Design the board that covers a charging box and carries devices, 50 N in all. It lifts off. Origin: centre of the 250 x 165 mm box, y to the back.

- It rests on the side walls and the rear wall, flush with their outsides (corner radius 4). In front it drops behind a lip whose inner face is at y = -76.5, with 0.5 mm of play.
- Four uprights, 6 mm thick and 250 mm long, stand at y = -37.5, 0.5, 38.5 and 76.5. Their feet are let in 2 mm. Screws, 2 x 16 mm with 4 mm heads, come from below at x = ±30 and ±90 and need 12 mm in the upright.
- Magnets, 6 x 2 mm, sit underneath at x = ±111.5, y = ±69, sunk 0.2 mm.
- Two strips, 145 x 6 mm, are let in 1 mm underneath, running front to back, centred at x = ±100.5, y = 3.5.
- A phone in the middle in front of the first upright needs its charging plug to hang through.

20,000 a year.

Everything on the deck is a groove, hole or outline, so it is one 6 mm laminated bamboo board, routed on both faces. Its grain runs fore and aft, because the ledge in front of the first upright overhangs that way.

The upper grooves are 6.2 mm wide and 2 mm deep. The 4 mm left below them lets a 16 mm screw reach 12.3 mm into the upright. Its head is sunk 0.3 mm, which matters most in the rear row: those heads lie over the rear wall's inner edge and would hold the deck up.

The magnet holes are 6.2 mm across and 2.2 mm deep. The strips' grooves are 1 mm deep with round ends, which stop the strips' square corners.

The phone notch is 30 mm wide. It leaves 35.5 mm open in front of the first upright and runs on beneath it, so its 3.5 mm corner radii lie out of the plug's way. The front edge is at y = -76, 0.5 mm behind the lip.

The model, in CadQuery:

```python
"""Deck."""

import cadquery as cq

BOARD = 6  # sanded to thickness within 0.1
EASE = 1  # radius on free edges; the deck's lower edges and sawn ends are only broken, and drawn sharp
PLAY = 0.2  # in grooves and rebates
GAP = 0.5  # between pieces that the owner takes apart
HOUSING = 2  # depth of grooves and corner rebates
WIDTH, DEPTH, CORNER_R = 250, 165, 4
BLOCK = 15
INSIDE_W, INSIDE_D = WIDTH - 2 * BOARD, DEPTH - 2 * BOARD
HEEL_R = 2
SHOULDER = 3  # of the deck behind the rear divider: closes its groove and keeps its screws off the edge
DECK_FRONT = -INSIDE_D / 2 + GAP
LEDGE_NOTCH_W, LEDGE_NOTCH_R = 30, 3.5
DIVIDERS = 4
DIVIDER_PITCH = 38
DIVIDER_Y = [(DEPTH - BOARD) / 2 - SHOULDER - DIVIDER_PITCH * k for k in reversed(range(DIVIDERS))]
CLEAT_L = 145
CLEAT_LET_IN = 1
CLEAT_AT = [(i * ((INSIDE_W - BOARD) / 2 - BLOCK - GAP), (INSIDE_D - CLEAT_L) / 2 - GAP) for i in (-1, 1)]
SCREW_HEAD = 4
SCREW_SUNK = 0.3
SCREWS = 4
SCREW_PITCH = 60
CLEARANCE_D = 2.2
MAGNET_T = 2
MAGNET_HOLE, MAGNET_SUNK = 6.2, 0.2  # the magnets never strike each other
SCREW_X = [(k - (SCREWS - 1) / 2) * SCREW_PITCH for k in range(SCREWS)]
SCREW_AT = [(x, y) for y in DIVIDER_Y for x in SCREW_X]
CORNERS = [(-1, -1), (1, -1), (-1, 1), (1, 1)]
MAGNET_AT = [(i * (INSIDE_W - BLOCK) / 2, j * (INSIDE_D - BLOCK) / 2) for i, j in CORNERS]
MAGNET_DEEP = MAGNET_T + MAGNET_SUNK


def deck_board():
    front = cq.Workplane("XY", origin=(0, DECK_FRONT, 0))
    notch = front.box(
        LEDGE_NOTCH_W, 2 * (DIVIDER_Y[0] + BOARD / 2 - DECK_FRONT), BOARD, centered=(True, True, False)
    ).edges("|Z").fillet(LEDGE_NOTCH_R)
    return (
        front.box(WIDTH, DEPTH / 2 - DECK_FRONT, BOARD, centered=(True, False, False))
        .cut(notch)
        .edges("|Z and <Y").fillet(EASE)
        .edges("|Z and >Y").fillet(CORNER_R)
    )


def cleat_grooves():
    """Their round ends stop the cleats' square corners."""
    width = BOARD + PLAY
    return (
        cq.Workplane("XY")
        .pushPoints(CLEAT_AT)
        .slot2D(CLEAT_L - 2 * GAP + width, width, 90)
        .extrude(CLEAT_LET_IN)
    )


# rounds the lower rear edge
heel = (
    cq.Workplane("XY")
    .box(2 * WIDTH, DEPTH, 2 * BOARD, centered=(True, True, False))
    .edges("|X").fillet(HEEL_R)
)

divider_grooves = (
    cq.Workplane("XY", origin=(0, 0, BOARD - HOUSING))
    .pushPoints([(0, y) for y in DIVIDER_Y])
    .box(WIDTH, BOARD + PLAY, HOUSING, centered=(True, True, False))
)

underside = cq.Workplane("YX")  # faces down; its local x runs along the deck's y

deck = (
    deck_board()
    .faces(">Z").edges().fillet(EASE)
    .intersect(heel)
    .cut(divider_grooves)
    .copyWorkplane(underside)
    .pushPoints([(y, x) for x, y in SCREW_AT])
    .cskHole(CLEARANCE_D, SCREW_HEAD + 2 * SCREW_SUNK, 90)
    .copyWorkplane(underside)
    .pushPoints([(y, x) for x, y in MAGNET_AT])
    .hole(MAGNET_HOLE, MAGNET_DEEP)
    .cut(cleat_grooves())
)

result = deck
```
